Compressed air has to cross from a robot's flange into its gripper whenever the gripper is bolted on, without a hose to connect. I need the small tube that makes this joint.

Datum is the top face of the gripper's spigot, 19.9 mm across. Below it, a hole of 3.98 mm runs down on the axis to a 4.2 mm cross gallery, centred 8.7 mm deep. Above it, the flange's rotor begins at 1.6 mm. Its socket is 4.12 mm wide and ends at 11.8 mm, with an O-ring for a 4 mm stem centred at 7.8 mm.

The tube stays with the gripper when that is taken off, and enters the O-ring again each time. It feeds two nozzles of 1 mm bore at up to 6 bar, with air that may be damp. We make 400 grippers a year.

Flow first: the two nozzles have 1.57 mm² together. A 2.4 mm bore has 4.5, so the tube doesn't throttle them, and a 4 mm stem keeps a 0.8 mm wall.

The lower end is 4.0 mm and presses into the 3.98 hole. It goes 6 mm deep and stops 0.6 short of the gallery. A collar, 7 mm across and 1 thick, lands on the spigot and sets that depth; 0.6 mm remain between it and the rotor. The upper end is 11 mm long, so it passes the O-ring and stops 0.8 short of the socket's end.

The tip tapers by 0.4 mm a side over its last millimetre, so that it opens the O-ring instead of cutting it. The pressed end has a smaller taper to start it straight. It is turned from 303 stainless bar, which cuts cleanly and doesn't rust in damp air.

The part in build123d (millimetres):

```python
"""Air nipple."""

from build123d import *

NIPPLE_D, NIPPLE_BORE, NIPPLE_Z = 4, 2.4, (-6, 11)  # it stands on the spigot and enters the rotor


def turned(profile):
    """The solid that a closed (radius, z) profile sweeps about z."""
    return Solid.revolve(Face(Wire.make_polygon([(r, 0, z) for r, z in profile])), 360, Axis.Z)


def air_nipple_profile():
    r, (low, top) = NIPPLE_D / 2, NIPPLE_Z
    return [(NIPPLE_BORE / 2, low), (r - 0.3, low), (r, low + 0.8), (r, 0), (r + 1.5, 0), (r + 1.5, 1), (r, 1), (r, top - 1), (r - 0.4, top), (NIPPLE_BORE / 2, top)]


with BuildPart() as nipple:
    add(turned(air_nipple_profile()))

result = nipple.part
```
